- Front half of a trimmer's inner body; a cover closes it on the axial plane and forms the other half of the head's seat and lock. 300,000 a year.
- Heights from the product's foot, in mm; the shell starts at 4.
- Sleeve: bore 21.4, up to 95; front cutout 12.3 wide, round lower end at 65.
- Motor: 15.5 across, 12 over front and rear flats, 74.6 to 93.2.
- Cell: up to 10.5 x 46.5, axis 4 before the body's, middle at 39.
- Board: 15 wide, front face 2.5 behind the axis.
- Slider: 7 wide inside; two 3.7 bosses, 6 apart, middle at 75.4, pass outward and rise 2. Thumb 3 N.
- Switch panel: 12 wide, back curved to radius 11.1; rides on the body in the sleeve's cutout and rises with the slider.
- Shaft seal: rim 6.8 x 1.8, middle at 98.7.
- Coupling on the motor's shaft: hub 3.6 across, turns in the neck's mouth from 99.7 up.
- Head: ring bore 11.8, seated at 95; two 24 degree lugs reach in to radius 4.85, 2.6 high, tops sloping 6 degrees; 30 degree twist. Sprung nubs click in at the seam.

Slider, motor, cell and board are laid in from behind, so I mould a half shell in ABS that opens straight on the axial plane, with 1.2 mm walls. ABS also takes solvent cement at the seam.

The outside is 21 mm across. That leaves 0.2 mm for glue, and two narrow ribs reach the sleeve's bore to centre it. A bed 12.2 mm wide, raised to radius 11, fills the cutout: it keys the sleeve and stops it at 65.

The slit is 6 + 3.7 + 2 = 11.7 mm long, so its ends stop the bosses and take the thumb's force. Ribs cradle motor and cell, with a way left for the slider.

The neck is 11.6 mm across. Its lock groove is 1.1 mm deep under a 6 degree roof, with half a vee at each seam for the nubs. A step between the halves would tilt the head, so two 1.2 mm keys at 90 set the cover's height. Four round pins lower down only keep the seams in line.

The part in CadQuery (millimetres):

```python
"""Chassis."""

from math import radians, sin, tan
import cadquery as cq

FRONT = "XZ"  # its normal points at the user; a "depth" is measured from the axis along it
WALL, DRAFT, PLAY = 1.2, 0.6, 0.1
SLEEVE_D, SLEEVE_WALL, SLEEVE_L, SLEEVE_Z = 23, 0.8, 92, 3
CUTOUT_W = 12.3
CUTOUT_L = 30
HEAD_Z = SLEEVE_Z + SLEEVE_L
HUB_D = 3.6
NECK_R, NECK_BORE_R, NECK_H, TRACK_R, SEAT_R = 5.8, 3.6, 5.5, 4.7, 8.5
SHOULDER_Z = HEAD_Z - 2 * PLAY
LUG_H = 2.6
LUG_ARC = 24
TWIST = 30
RAMP = 6
NUB_R = 0.4
NUB_BITE = 0.4
VEE = 64
NUB_X = NECK_R - NUB_BITE + NUB_R  # seated in its vee
BUTTON_Z = 75.4
PANEL_R = 12.1
STROKE = 2
PEG_PITCH = 6
BOSS_D = 3.7
SLIDER_W = 7
BED_R = 11  # the panel rides on a raised bed of the chassis, which keys and stops the sleeve by its cutout
PLUG_H = 4
MOTOR_D, MOTOR_FLATS, MOTOR_L, MOTOR_Z = 15.5, 12, 18.6, 93.2  # size 030 can
CELL_D, CELL_L, CELL_Z, CELL_DEPTH = 10.3, 46, 16, 4.05  # size 10440 with its protection circuit
BAY_D, BAY_L = 10.6, 46.6  # takes the largest such cell, 10.5 x 46.5
BOARD_W = 15
BOARD_T = 1
BOARD_FACE = 2.5
BOARD_BACK = BOARD_FACE + BOARD_T
GLUE_GAP = 0.2
BODY_R = SLEEVE_D / 2 - SLEEVE_WALL - GLUE_GAP
ROOM_R = BODY_R - WALL
NECK_TOP = HEAD_Z + NECK_H
THROAT_R = HUB_D / 2 + 3 * PLAY
GLAND_H = 1.6
SEAL_Z = NECK_TOP - 1 - GLAND_H / 2
GLAND = [(THROAT_R, SEAL_Z + GLAND_H / 2), (NECK_BORE_R, SEAL_Z + GLAND_H / 2 - PLAY), (NECK_BORE_R, SEAL_Z - GLAND_H / 2 + PLAY),
         (THROAT_R, SEAL_Z - GLAND_H / 2), (THROAT_R, SEAL_Z - GLAND_H / 2 - 1), (NECK_BORE_R, SEAL_Z - GLAND_H / 2 - WALL, 0.4)]
ROOM = [(THROAT_R, NECK_TOP), *GLAND, (NECK_BORE_R, SHOULDER_Z - 1.1, 0.4), (ROOM_R, SHOULDER_Z - 1.4, 0.5), (ROOM_R, PLUG_H)]  # end faces slope, for draft
CENTRING_X, CENTRING_W, CENTRING_LEAD = 7.5, 0.6, 3  # ribs that centre the sleeve
SLIDER_WAY = SLIDER_W + 0.6
MOTOR_RIBS = (78, 90)
CELL_RIBS = (25, 53)
PIN_D, PIN_L, PIN_X, PIN_Z, POST = 1.4, 2, 8, (20, 58), 3.6
PINS = [(side * PIN_X, z) for side in (-1, 1) for z in PIN_Z]
REGISTER_X, REGISTER_Z, REGISTER_T = 8.5, MOTOR_RIBS[-1], 1.2  # two keys under the neck keep the halves of the head's seat and lock level
REGISTER_LEAD = 0.3


def profile(*corners):
    """A closed outline through (x, y) or (x, y, corner radius)."""
    points = [corner[:2] for corner in corners]
    outline = cq.Sketch().polygon([*points, points[0]])
    for x, y, radius in (corner for corner in corners if len(corner) == 3):
        outline = outline.vertices(cq.selectors.NearestToPointSelector((x, y, 0))).fillet(radius).reset()
    return outline


def sector(arc, *corners):
    """A section swept through arc degrees, centred on the front."""
    swept = cq.Workplane(FRONT).placeSketch(profile(*corners)).revolve(arc, (0, 0, 0), (0, 1, 0))
    return swept.rotate((0, 0, 0), (0, 0, 1), -90 - arc / 2)


def tongue(width, bottom, top):
    """An upright outline with a round lower end."""
    return (
        cq.Workplane(FRONT)
        .moveTo(-width / 2, top)
        .lineTo(-width / 2, bottom + width / 2)
        .threePointArc((0, bottom), (width / 2, bottom + width / 2))
        .lineTo(width / 2, top)
        .close()
    )


def ramp(height, turn=0):
    """The space above the slope of a lug that stands turn degrees from the front."""
    return (
        cq.Workplane("XY")
        .rect(2 * SLEEVE_D, 2 * SLEEVE_D)
        .extrude(SLEEVE_D)
        .rotate((0, 0, 0), (0, 1, 0), -RAMP)
        .rotate((0, 0, 0), (0, 0, 1), turn)
        .translate((0, 0, height))
    )


def ribs(heights, crest, gap=0, thickness=WALL):
    """Cross ribs that rise from the wall to the depth crest, with a gap in the middle."""
    if gap:
        width = BODY_R - gap / 2
        centres = [-(BODY_R - width / 2), BODY_R - width / 2]
    else:
        width = 2 * BODY_R
        centres = [0]
    webs = (
        cq.Workplane("ZX", origin=(0, -BODY_R, 0))
        .pushPoints([(z, x) for z in heights for x in centres])
        .rect(thickness, width)
        .extrude(BODY_R - crest, taper=DRAFT)
    )
    return webs.intersect(cq.Workplane("XY").circle(BODY_R - WALL / 2).extrude(HEAD_Z))


def motor_section(play=0):
    return cq.Sketch().circle((MOTOR_D + play) / 2).rect(MOTOR_D + 1, MOTOR_FLATS + play, mode="i")


def seam_notches():
    """Half in the chassis and half in the cover: vees for the lock ring's nubs."""
    apex, half = NUB_X - NUB_R / sin(radians(VEE / 2)), tan(radians(VEE / 2))
    return (
        cq.Workplane("XY", origin=(0, 0, HEAD_Z))
        .polyline([(apex, 0), (apex + 1, -half), (apex + 1, half)])
        .close()
        .extrude(NECK_H)
        .mirror("YZ", union=True)
    )


def centring_ribs():
    """They start flush, to lead the sleeve on, and keep its glue gap even."""
    crest, top = BODY_R + GLUE_GAP, SHOULDER_Z - CENTRING_LEAD
    rails = sector(180, (BODY_R - PLAY, PLUG_H + 1), (crest, PLUG_H + CENTRING_LEAD), (crest, top - 1), (BODY_R - PLAY, top))
    return rails.intersect(
        cq.Workplane("XY")
        .pushPoints([(-CENTRING_X, 0), (CENTRING_X, 0)])
        .rect(CENTRING_W, SLEEVE_D)
        .extrude(top)
    )


def half_shell():
    """What chassis and cover share: wall, neck with its lock groove, motor seat, posts and notches."""
    motor_end, arc, beyond = MOTOR_Z - MOTOR_L, LUG_ARC + TWIST, NECK_R + 1
    groove = [(TRACK_R, HEAD_Z), (beyond, HEAD_Z), (beyond, NECK_TOP), (TRACK_R, NECK_TOP)]
    track = sector(arc, *groove).cut(ramp(HEAD_Z + LUG_H, -TWIST / 2))
    entry = sector(arc / 2 + 1, *groove).translate((0, 0, LUG_H)).rotate((0, 0, 0), (0, 0, 1), arc / 4 + 0.5)
    motor = cq.Workplane("XY", origin=(0, 0, motor_end)).placeSketch(motor_section(PLAY)).extrude(MOTOR_L)
    wall = sector(180, (BODY_R, PLUG_H), (BODY_R, SHOULDER_Z - PLAY, 0.2), (SEAT_R, SHOULDER_Z), (SEAT_R, HEAD_Z), (NECK_R, HEAD_Z),
                  (NECK_R, NECK_TOP - 0.2, 1.2), *ROOM)
    return (
        ribs(MOTOR_RIBS, 0, SLIDER_WAY)
        .union(ribs([motor_end - WALL / 2], BOARD_BACK, SLIDER_WAY))
        .union(ribs([*PIN_Z, REGISTER_Z], 0, 2 * PIN_X - POST, POST))
        .cut(motor)  # seat of the 030 can
        .union(wall)
        .union(centring_ribs())
        .cut(track)
        .cut(entry)
        .cut(seam_notches())
    )


bed = sector(
    180, (ROOM_R + 0.5, 0), (BED_R, 0), (BED_R, SHOULDER_Z - PLAY, 0.2), (ROOM_R + 0.5, SHOULDER_Z - 0.07)
).intersect(tongue(CUTOUT_W - PLAY, HEAD_Z - CUTOUT_L, HEAD_Z).extrude(SLEEVE_D))

centre = CELL_DEPTH - (BAY_D - CELL_D) / 2
cradle = (  # cradle of the 10440 cell
    cq.Workplane("XY", origin=(0, -centre, CELL_Z))
    .moveTo(-BAY_D / 2, 0)
    .threePointArc((0, -BAY_D / 2), (BAY_D / 2, 0))
    .lineTo(BAY_D / 2 + PLAY, centre)
    .lineTo(-BAY_D / 2 - PLAY, centre)
    .close()
    .extrude(CELL_L)
)
board_stops = (  # these keep the board from lifting off the cover's ribs
    cq.Workplane(FRONT)
    .pushPoints([(side * (BOARD_W / 2 - 1), z) for side in (-1, 1) for z in CELL_RIBS])
    .rect(2, 0.95)
    .extrude(2 * PLAY - BOARD_FACE)
)
pins = cq.Workplane(FRONT).pushPoints(PINS).circle(PIN_D / 2).extrude(-PIN_L)
registers = (
    cq.Workplane(FRONT)
    .pushPoints([(side * REGISTER_X, REGISTER_Z) for side in (-1, 1)])
    .rect(REGISTER_T, REGISTER_T)
    .extrude(-PIN_L)
    .faces(">Y")
    .edges()
    .chamfer(REGISTER_LEAD)
)
slit = (  # the slit, whose ends stop the slider
    cq.Workplane(FRONT)
    .center(0, BUTTON_Z + STROKE / 2)
    .slot2D(PEG_PITCH + BOSS_D + STROKE, BOSS_D + 3 * PLAY, 90)
    .extrude(PANEL_R)
)

chassis = (
    ribs(CELL_RIBS, 0)
    .cut(cradle)
    .union(ribs([CELL_Z + CELL_L / 2 + end * (BAY_L + WALL) / 2 for end in (-1, 1)], CELL_DEPTH + 1.6))
    .union(half_shell())
    .union(bed)
    .union(board_stops)
    .union(pins)
    .union(registers)
    .cut(slit)
)

result = chassis
```
